- Ends the steering travel of a vehicle's drive wheel: it first presses a limit switch, then hits a solid stop. A sensor also reads it as the home mark.
- Datum: the steering axis, and the flat underside of the toothed ring that carries the cam.
- Fixing: on radius 72, two M4 screws come from above at ±6 degrees and end 10.5 mm below the underside. Two 4 mm dowels stand 6 mm out of the ring at ±10.5 degrees.
- Stop: a plate's neck with radial sides at ±17 degrees, 6 to 12 mm below the underside. The fillets at its root end at radius 67.5. It must be met 148 degrees from mid-travel.
- Switches: 4.8 mm rollers, centred at radius 76.4 and ±28.4 degrees from the neck's middle, 3.2 to 7.4 mm down. They need 3 mm of stroke, complete by 143 degrees.
- Sensor: 8 mm across, at radius 72, facing up, 11.5 mm down.
- Room: between radius 66 and the plate's wings at radius 79.5, and no lower than 11 mm.
- Stop force 2,700 N. 600 a year.

The stop fixes the cam's length: 180 - 148 - 17 leaves 15 degrees each side of its middle. Its ends are radial like the neck's sides, so they meet flat. They overlap by 4 mm in height and 5.5 mm in radius, which gives 2,700 / 22 = 123 MPa. C45, milled and nickel plated, takes that.

The outer face lies at radius 77. The rollers' inner edge is at 74, so they are pushed 3 mm. Ramps over the last 6 degrees, starting at radius 73, lift them gradually.

The cam is 10 mm high, which puts its flat underside 1.5 mm from the sensor. At 9.5 mm wide it covers the sensor's face.

The dowels take the blow in place of the screws: 2,700 / (2 x 12.6) is about 110 MPa of shear. Their holes are 4.03 mm, a sliding fit, and blind. The M4 threads go right through; the screws' ends stand out 0.5 mm below the cam, which leaves 1 mm to the sensor.

The model, in CadQuery:

```python
"""Limit cam. Its ramps trip a limit switch between 140 and 143 degrees and hold it pressed by 3; at 148 its end meets the base plate's neck.
Two hardened dowels take that blow (108 MPa of shear at 190 Nm) and keep the home edge in place.
Here z runs up from the cam's underside, so that the toothed ring's underside lies at z = 10; x runs from the steering axis through the cam's middle.
TEETH_LOW and CAM_LOW are heights above the plate's underside."""

import math
import cadquery as cq

DOWEL_PLAY = 0.03
DRILL_POINT = 140
TEETH_LOW = 12
CHASSIS_PCD = 144
CAM_IN = 67.5
CAM_OUT = 77
CAM_HALF = 15
CAM_LOW = 2
CAM_RAMP = 4
CAM_RAMP_ANGLE = 6
CAM_SCREW_ANGLE = 6
CAM_DOWEL_D = 4
CAM_DOWEL_ROOM = 7
CAM_DOWEL_ANGLE = 10.5


def polar(r, angle):
    return r * math.cos(math.radians(angle)), r * math.sin(math.radians(angle))


def round_places(r, angles, z=0):
    return [(*polar(r, a), z) for a in angles]


def turned(rows):
    """(diameter, z) rows, revolved about the z axis."""
    points = [(d / 2, z) for d, z in rows]
    return cq.Workplane("XZ").polyline(points).close().revolve(360, (0, 0, 0), (0, 1, 0))


def point_length(d):
    return d / 2 / math.tan(math.radians(DRILL_POINT / 2))


def tapped(d, thread):
    """A tapped through hole from z = 0 down, with a chamfered mouth."""
    return turned([(0, 0), (d + 0.4, 0), (d, -0.2), (d, -thread), (0, -thread)])


def reamed(d, depth):
    """A reamed hole from z = 0 down, with a lead-in."""
    core = d - 0.2
    end = [(core, -depth), (core, -depth - 1), (0, -depth - 1 - point_length(core))]
    return turned([(0, 0), (d + 0.6, 0), (d, -0.3), (d, -depth), *end])


cam = (
    cq.Workplane("XY")
    .moveTo(*polar(CAM_IN, -CAM_HALF))
    .threePointArc((CAM_IN, 0), polar(CAM_IN, CAM_HALF))
    .lineTo(*polar(CAM_OUT - CAM_RAMP, CAM_HALF))
    .lineTo(*polar(CAM_OUT, CAM_HALF - CAM_RAMP_ANGLE))
    .threePointArc((CAM_OUT, 0), polar(CAM_OUT, CAM_RAMP_ANGLE - CAM_HALF))
    .lineTo(*polar(CAM_OUT - CAM_RAMP, -CAM_HALF))
    .close()
    .extrude(TEETH_LOW - CAM_LOW)
)

screw_hole = tapped(4, TEETH_LOW)
for place in round_places(CHASSIS_PCD / 2, (-CAM_SCREW_ANGLE, CAM_SCREW_ANGLE), TEETH_LOW - CAM_LOW):
    cam = cam.cut(screw_hole.translate(place))

dowel_hole = reamed(CAM_DOWEL_D + DOWEL_PLAY, CAM_DOWEL_ROOM)
for place in round_places(CHASSIS_PCD / 2, (-CAM_DOWEL_ANGLE, CAM_DOWEL_ANGLE), TEETH_LOW - CAM_LOW):
    cam = cam.cut(dowel_hole.translate(place))

result = cam
```
